- Hand grip for a stud that locks a turntable's pin by pressing on it.
- Stud: brass, 8 mm, 81 mm long. Measured from its tip, the M8 thread covers the first 24 mm, and the column's surface lies at 16 mm when the lock is tight. Beyond the thread the stud may be knurled.
- Torque: about 4 N m by hand, both ways, many times a day.
- The turntable passes 63 mm above the stud's axis, so the grip must turn below that, with finger room to the column.
- Indoors, with damp hands.
- Needed: 1,000 a year.

Four newton metres by hand calls for wings rather than a round knob. Two wings span 72 mm, well inside the 63 mm radius allowed. With the fingers pushing about 30 mm out, each wing takes 4 / (2 x 0.03) = 67 N. At the hub that bends a section 30 mm high and 4.4 mm thick with 67 N x 22 mm, or 15 MPa, which is easy for glass-filled nylon (PA6-GF30).

I mould it straight over the knurled stud, so there is no joint to work loose. The hub is 16 mm across, which leaves 4 mm of plastic round the brass. It starts about 30 mm from the stud's tip, so fingers have some 14 mm to the column when the lock is tight. The wings sweep outward, away from the column. The mould parts in the plane of the wings. The stud runs right through and shows beyond the hub.

CAD program (OpenSCAD, mm):

```openscad
// Wing knob.

$fn = 96;

WING_AT = [30, 64];
WING_T = 4.4;

near = WING_AT[0];
far = WING_AT[1];

function mirrored(p) = [for (k = [0 : len(p) - 1]) k == 0 ? -p[k] : p[k]];

function both_sides(side) = concat(
    side,
    [for (i = [len(side) - 1 : -1 : 0]) mirrored(side[i])]
);

// Arc of radius r that rounds the corner p between its neighbours a and b
function fillet(a, p, b, r) =
    let (
        heading = atan2(p.y - a.y, p.x - a.x),
        turn = (atan2(b.y - p.y, b.x - p.x) - heading + 540) % 360 - 180,
        s = sign(turn),
        setback = r * tan(abs(turn) / 2),
        centre = [p.x, p.y]
            - setback * [cos(heading), sin(heading)]
            + s * r * [-sin(heading), cos(heading)],
        steps = ceil($fn * abs(turn) / 360)
    )
    [for (k = [0 : steps])
        let (angle = heading + turn * k / steps)
        centre + s * r * [sin(angle), -cos(angle)]];

function rounded(points) =
    let (n = len(points))
    [for (i = [0 : n - 1])
        let (p = points[i])
        each len(p) > 2
            ? fillet(points[(i + n - 1) % n], p, points[(i + 1) % n], p[2])
            : [p]];

// A third number is the corner's radius
points = both_sides([[5, near + 2], [33, near + 15, 8], [37, far + 4, 4], [13, far - 1, 10]]);

module wings() {
    rotate([90, 0, 0])
        linear_extrude(height = WING_T, center = true)
            polygon(rounded(points));
}

module hub() {
    rotate_extrude()
        polygon([[0, near - 0.4], [7, near + 0.3], [8, near + 6], [8, far - 0.4], [0, far + 0.4]]);
}

module bore() {
    cylinder(r = 4, h = 2 * far);
}

difference() {
    union() {
        hub();
        wings();
    }
    bore();
}
```
